- Foot of a six-axis welding robot; 4,000 a year. Datum: floor at the swing axis, x forward, y left, z up (mm).
- Floor: M16 bolts at (±130,±130); 12 mm pins at (134,±102).
- Swing reducer: 136 pilot, flange at z 72, twelve M6 on 147, first at 15°; reaches down to z 48, in grease, filled through an M10 port.
- Turning seal above: 285 lip on a face at z 150.
- Stop bar: foot at x −98, z 18, M10 at y ±36; takes 22 kN sideways at z 119.
- Cable loop: 12.5 thick, rolls at radius 120 round the reducer; M4 tie at 120°.
- Connector plate: x −282, M5 at y ±74, z 16/53/90.
- Hatch: y 151, M4 at x −105.5/9.5, z 17/74/131.
- M6 earth; 8 mm mastering key at 110°.
- Tilting moment 1.7 kN m, 3.3 in an emergency stop. Splashes, condensation.

The reducer must stand rigidly inside a ring of moving cable, so the base is a pedestal within a drum. Ductile iron, sand cast, makes both in one piece, with the ring room cored.

- The pedestal is 168 mm across at its foot and the drum 274 inside. That leaves 53 mm for the loop.
- Its closed bottom, 16 mm thick, holds the grease.
- Its top is 166 mm across, and the reducer's face is milled to 170. Milling to only 162 would leave a raw rim 2 mm thick and up to 3 mm high round the flange, which would hold condensate.
- The foot is 300 mm square. In an emergency stop, 3,300 / (2 × 0.26) = 6.3 kN pulls on each of two bolts.
- The stop bar's 22 kN acts 101 mm above its seat. Over the 72 mm between the screws that is 31 kN, so the M10 threads run through the full 18 mm of floor and boss.
- The drum's wall tapers from 11 to about 8.5 mm for draft, and its rim is milled for the seal. The lip runs at radius 142.5, and the outer edge, left as cast, is at 145.5. A wall 2 mm thinner would leave only 1 mm outside the lip. Sand casting can stray by more than that, and the lip would then hang over the edge.
- Four 6.8 mm drains lead condensate into grooves under the foot.
- The rear box and left boss carry the two windows.

The part in CadQuery (millimetres):

```python
"""Base."""

import math
import cadquery as cq


class Flat:
    def __init__(self, name, way, level, corners, above):
        self.name, self.way, self.level = name, way, level
        self.corners, self.above = corners, above


class Seat:
    def __init__(self, name, way, level, at, d, depth=0, above=0, fit=False):
        self.name, self.way, self.level = name, way, level
        self.at, self.d, self.depth, self.above, self.fit = at, d, depth, above, fit


class Holes:
    def __init__(self, name, way, level, points, d, depth, kind="drill", spot=0, above=0):
        self.name, self.way, self.level = name, way, level
        self.points, self.d, self.depth = points, d, depth
        self.kind, self.spot, self.above = kind, spot, above


class Thread:  # ISO 261, ISO 273 medium
    def __init__(self, pitch, clear, spot):
        self.pitch, self.clear, self.spot = pitch, clear, spot


METRIC = {4: Thread(0.7, 4.5, 8), 5: Thread(0.8, 5.5, 10), 6: Thread(1, 6.6, 11), 10: Thread(1.5, 11, 18), 16: Thread(2, 18, 32)}
LEAD_IN, DRILL_POINT, STOCK = 0.5, 140, 3
CENTRE = (0, 0)
FACING = {"X": "YZ", "Y": "XZ", "Z": "XY"}  # planes across each axis
TURNING = {"X": "ZX", "Y": "ZY", "Z": "YZ"}  # planes with each axis as their local y


def polar(r, angle):
    return r * math.cos(math.radians(angle)), r * math.sin(math.radians(angle))


def circle(d, count, start=0):
    return [polar(d / 2, start + 360 * k / count) for k in range(count)]


def oblong(u0, u1, v0, v1, r=0):
    return [(u0, v0, r), (u1, v0, r), (u1, v1, r), (u0, v1, r)]


def square(side, r=0):
    return oblong(-side / 2, side / 2, -side / 2, side / 2, r)


def grid(us, vs):
    return [(u, v) for u in us for v in vs]


def swung(corners, angle):
    return [(*polar(math.hypot(u, v), math.degrees(math.atan2(v, u)) + angle), r) for u, v, r in corners]


def turns(corners):
    """Each corner with its radius, the ways in and out, and the angle that it turns through (left is positive)."""
    for before, here, after in zip(corners[-1:] + corners[:-1], corners, corners[1:] + corners[:1]):
        p = cq.Vector(*here[:2])
        a, b = (p - cq.Vector(*before[:2])).normalized(), (cq.Vector(*after[:2]) - p).normalized()
        yield p, (here[2] if len(here) > 2 else 0), a, b, math.atan2(a.cross(b).z, a.dot(b))


def grown(corners, by, least=1):
    """The outline that lies so far outside this one."""
    out = []
    for p, r, a, b, _ in turns(corners):
        q = p + cq.Vector(a.y + b.y, -a.x - b.x) * (by / (1 + a.dot(b)))
        out.append((q.x, q.y, max(r + by, least)))
    return out


def tapped(name, way, level, points, size, depth, spot=0, above=0):
    return Holes(name, way, level, points, size, depth, "tap", spot, above)


def cleared(name, way, level, points, size, depth):
    return Holes(name, way, level, points, METRIC[size].clear, depth + 1)


def sunk(name, way, level, points, size, depth):
    """Counterbores on holes that are drilled from the other side."""
    return Holes(name, way, level, points, METRIC[size].clear, 1, "spot", METRIC[size].spot, depth)


def spotted(name, way, level, points, d, above):
    """Round faces with no hole of their own."""
    return Holes(name, way, level, points, 0, 0, "spot", d, above)


def zero_notch(way, level, radii, deep, angle, wide):
    """One of two notches that take a key together when their axis stands at zero"""
    return Flat("zero notch", way, level, swung(oblong(*radii, -wide / 2, wide / 2, wide / 2 - 0.2), angle), deep)


class Cycloid:
    def __init__(self, pilot, flange, case_holes):
        self.pilot, self.flange, self.case_holes = pilot, flange, case_holes


SWING_GEAR = Cycloid(136, 44, circle(147, 12, 15))
FOOT, FOOT_HIGH, ANCHOR_SQUARE, BASE_HIGH, BASE_REAR = 300, 20, 260, 150, -282
ANCHOR_HOLES = [corner[:2] for corner in square(ANCHOR_SQUARE)]
SWING_LEVEL, BASE_FLOOR, PEDESTAL_R, LOOP_WALL_R = 116, 12, 84, 137
PEDESTAL_TOP = SWING_LEVEL - SWING_GEAR.flange
LOOP_R, LOOP_ANGLE, SWING_ZERO = 120, 120, 110
LOOP_FACE = 151
LOOP_WINDOW = oblong(-100, 4, 22, 126, 10)
LOOP_SCREWS = grid((-105.5, 9.5), (17, 74, 131))
STOP_R = 98
STOP_SEAT = 18
STOP_SCREWS = grid((-STOP_R,), (-36, 36))
GREASE_INLET, BOND_FACE, BOND_AT = (-30, 44), -244, (-56, 25)
REAR_WINDOW = oblong(-66, 66, 14, 92, 8)
REAR_SCREWS = grid((-74, 74), (16, 53, 90))
DRAIN_ANGLES = (20, 110, 218, 300)
DRAINS = Holes("drains", "-Z", 5, [polar(104, a) for a in DRAIN_ANGLES], 6.8, BASE_FLOOR - 3)
BASE_CUTS = [
    Flat("mounting face", "-Z", 0, oblong(BASE_REAR - 40, 190, -190, 190), STOCK),
    *(Flat("drain groove", "-Z", 2, swung(oblong(112, 225, -5.5, 5.5, 5.2), angle), 2) for angle in DRAIN_ANGLES),
    tapped("loop mount", "-Z", 0, [polar(LOOP_R, LOOP_ANGLE)], 4, BASE_FLOOR + 2),
    Seat("rim", "+Z", BASE_HIGH, CENTRE, 310, 0, STOCK),
    zero_notch("+Z", BASE_HIGH - 8, (147, 160), 8, SWING_ZERO, wide=8),
    Seat("pedestal face", "+Z", PEDESTAL_TOP, CENTRE, 170, 0, STOCK),  # past the pedestal's edge, so that no raw rim holds condensate
    Seat("case pilot", "+Z", PEDESTAL_TOP, CENTRE, SWING_GEAR.pilot, 19, fit=True),
    tapped("case screws", "+Z", PEDESTAL_TOP, SWING_GEAR.case_holes, 6, 13),
    tapped("stop bar screws", "-Z", 0, STOP_SCREWS, 10, STOP_SEAT + 2),
    spotted("stop bar seats", "+Z", STOP_SEAT, STOP_SCREWS, 30, STOCK + 1),
    Flat("loop cover face", "+Y", LOOP_FACE, oblong(-120, 25, -10, 150), 8),
    tapped("loop cover screws", "+Y", LOOP_FACE, LOOP_SCREWS, 4, 8),
    cleared("anchor holes", "-Z", 0, ANCHOR_HOLES, 16, FOOT_HIGH),
    sunk("anchors", "+Z", FOOT_HIGH - 2, ANCHOR_HOLES, 16, 3),
    Holes("locating holes", "-Z", 0, grid((134,), (-102, 102)), 12, FOOT_HIGH + 3, "ream"),
    tapped("grease plugs", "-Y", -136, [GREASE_INLET], 10, 12, 18, 14),
    Holes("grease ways", "-Y", -136, [GREASE_INLET], 8.5, 94),
    Flat("rear face", "-X", BASE_REAR, oblong(-125, 125, -30, 140), 6),
    tapped("plate screws", "-X", BASE_REAR, REAR_SCREWS, 5, 10),
    tapped("earth screw", "-X", BOND_FACE, [BOND_AT], 6, 12, 15, 2)]  # its spot face is masked from the paint


def spot(way, level, at=CENTRE):
    u, v = at
    return cq.Vector(*{"X": (level, u, v), "Y": (u, level, v), "Z": (u, v, level)}[way[-1]])


def outline(workplane, corners):
    """A closed wire of straights and corner arcs."""
    bends = []
    for p, r, a, b, turn in turns(corners):
        leg, rise = r * math.tan(abs(turn) / 2), r * (1 / math.cos(turn / 2) - 1)
        points = [p - a * leg, p + (b - a).normalized() * rise, p + b * leg] if r else [p]
        bends.append([(q.x, q.y) for q in points])
    wire = workplane.moveTo(*bends[0][-1])
    for bend in bends[1:] + bends[:1]:
        wire = wire.lineTo(*bend[0])
        if len(bend) > 1:
            wire = wire.threePointArc(*bend[1:])
    return wire.close()


def rim(axis, level, corners):
    return outline(cq.Workplane(FACING[axis[-1]], origin=spot(axis, level).toTuple()), corners)


def slab(axis, corners, start, end, draft=0):
    """An outline drawn along an axis; it narrows by draft toward its end."""
    foot = rim(axis, start, corners)
    if draft:
        head = rim(axis, end, grown(corners, -abs(end - start) * math.tan(math.radians(draft))))
        return cq.Workplane(obj=cq.Solid.makeLoft([foot.val(), head.val()], True))
    return foot.extrude(foot.plane.zDir.dot(spot(axis, end - start)))


def spun(axis, profile, points=(CENTRE,)):
    """A profile of (radius, level, corner radius) turned about an axis."""
    solid = outline(cq.Workplane(TURNING[axis[-1]]), profile).revolve(360, (0, 0), (0, 1)).val()
    return cq.Workplane().newObject([solid.moved(cq.Location(spot(axis, 0, at))) for at in points])


def drum(axis, d, start, end, points, draft=0, edge=0):
    narrow = d / 2 - abs(end - start) * math.tan(math.radians(draft))
    return spun(axis, [(0, start), (d / 2, start), (narrow, end, edge), (0, end)], points)


def drilled(holes):
    """The drill for these holes, and how deep its full diameter goes."""
    if holes.kind == "tap":
        return round(holes.d - METRIC[holes.d].pitch + 0.01, 1), holes.depth + 3 * METRIC[holes.d].pitch
    return (round(holes.d - 0.2, 1), holes.depth + 1) if holes.kind == "ream" else (holes.d, holes.depth)


def swept(cut):
    """What one machined feature takes away."""
    out = 1 if cut.way[0] == "+" else -1
    if isinstance(cut, Flat):
        return slab(cut.way, cut.corners, cut.level, cut.level + out * cut.above)
    r = cut.d / 2
    if isinstance(cut, Seat):
        mouth = [(r + LEAD_IN, 0), (r, -LEAD_IN)] if cut.fit else [(r, cut.above)]
        profile, points = [(0, cut.above), *mouth, (r, -cut.depth), (0, -cut.depth)], [cut.at]
    elif not cut.d:
        profile, points = oblong(0, cut.spot / 2, 0, cut.above), cut.points
    else:
        d, deep = drilled(cut)
        mouth = [(cut.spot / 2, cut.above), (cut.spot / 2, 0), (r, 0)] if cut.spot else [(r, cut.above)]
        step = [(r, -cut.depth), (d / 2, -cut.depth)] if d < cut.d else []
        tip = (0, -deep - d / 2 / math.tan(math.radians(DRILL_POINT / 2)))
        profile, points = [(0, cut.above), *mouth, *step, (d / 2, -deep), tip], cut.points
    return spun(cut.way, [(radius, cut.level + out * h) for radius, h, *_ in profile], points)


def machine(body, cuts):
    """Cuts the listed faces, seats and holes from the piece that is being built."""
    for cut in cuts:
        body = body.cut(swept(cut), clean=False)
    return body


def base_skin():
    return (
        spun("Z", [(0, -STOCK), (230, -STOCK), (230, FOOT_HIGH), (148, FOOT_HIGH, 20), (145.5, BASE_HIGH + STOCK), (0, BASE_HIGH + STOCK)])  # the rim reaches 3 past the seal's lip
        .intersect(slab("Z", square(FOOT + 1, 20), -STOCK, BASE_HIGH + STOCK, 1.2))
        .union(slab("Z", oblong(BASE_REAR - 5.9, -90, -88, 88, 8), -STOCK, 108, 1.2).edges(">Z").fillet(5))  # connector box
        .union(slab("Z", swung(oblong(136, 154, -12, 12, 4), SWING_ZERO), -STOCK, BASE_HIGH + STOCK, 1.2))  # rib of the zero notch
        .union(slab("Z", oblong(-114, 18, 60, LOOP_FACE + 7.5, 6), -STOCK, 141, 1.2).edges(">Z").fillet(2.5))  # boss of the loop cover
    )


def base_core():
    top = PEDESTAL_TOP + STOCK
    connector_room = (
        cq.Workplane(origin=(BASE_REAR + 14, -78, BASE_FLOOR + 1))
        .box(-100 - (BASE_REAR + 14), 156, 100 - (BASE_FLOOR + 1), centered=False)
        .edges().fillet(6)
    )
    return (
        spun("Z", [(0, 16), (63, 16, 8), (65, top, 2), (PEDESTAL_R - 1, top, 2), (PEDESTAL_R, BASE_FLOOR, 6), (LOOP_WALL_R, BASE_FLOOR, 6),
                   (LOOP_WALL_R, BASE_HIGH + STOCK), (0, BASE_HIGH + STOCK)])
        .union(connector_room)
        .union(slab("X", REAR_WINDOW, -300, -250))
        .union(slab("Y", LOOP_WINDOW, 88, 170))
        .cut(drum("Z", 28, 5, STOP_SEAT + STOCK, STOP_SCREWS, 4))  # bosses of the stop bar
        .cut(slab("X", oblong(-84, BOND_AT[0] + 9, 5, BOND_AT[1] + 9, 5), BOND_FACE - 2, BOND_FACE + 20))  # earth boss
        .cut(slab("Y", oblong(-42, -18, 0, 56, 8), -150, -66))  # rib for the grease way
        .union(drum("Z", 26, -STOCK, DRAINS.level, DRAINS.points, 10, 3))
    )


base = base_skin().cut(base_core())
result = machine(base, [DRAINS, *BASE_CUTS])
```
